The left and right legs of a drone's landing gear lean outward by 8° and try to spread or close at touchdown. This straight member ties them together.

- Each end goes into a blind plastic socket of 10.3 mm bore and 14.5 mm depth, which has no screw holes.
- The sockets face each other on one axis. Their floors are 486.2 mm apart and their mouths 457.2 mm.
- It must carry 260 N along its length in either direction: two legs at 600 N each, times tan 8°, times 565 / 370, because it ties the 565 mm high legs 370 mm below their top.
- Its mass counts against flying time.
- It hangs in the open below a spray tank and is rinsed daily.
- One per aircraft, 60 a year.

Compression decides this part, because a long thin member buckles long before it yields.

A 10 x 1 mm tube fills the sockets with 0.15 mm all round for adhesive. Taken as pinned over the free 457 mm, it buckles at π² x 69,000 x 290 / 457² = 945 N, more than three times the load. A 6 mm solid rod has the same mass and would buckle at about 207 N, below the load. In tension the tube sees 260 / 28.3 = 9 MPa.

In 6061 the stay weighs 37 g. It is stock tube sawn to 486.2 mm, with no holes, since the bond holds it: each end has about 455 mm² of glued surface. Anodising protects it from the spray.

The model, in OpenSCAD:

```openscad
// Cross stay.

$fn = 96;

TRACK_HALF = 285;
SKID_Z = 18;
ROD_D = 10;
ROD_WALL = 1;
LEG_LEAN = 8;
BRACE_Z = 213;
STAY_END = 14.5;
eps = 0.01;

function leg_x(z) = TRACK_HALF - (z - SKID_Z) * tan(LEG_LEAN);

STAY_L = 2 * (leg_x(BRACE_Z) - STAY_END);
bore = ROD_D - 2 * ROD_WALL;

module tube(d, bore, length) {
    difference() {
        cylinder(d = d, h = length, center = true);
        cylinder(d = bore, h = length + 2 * eps, center = true);
    }
}

tube(ROD_D, bore, STAY_L);
```
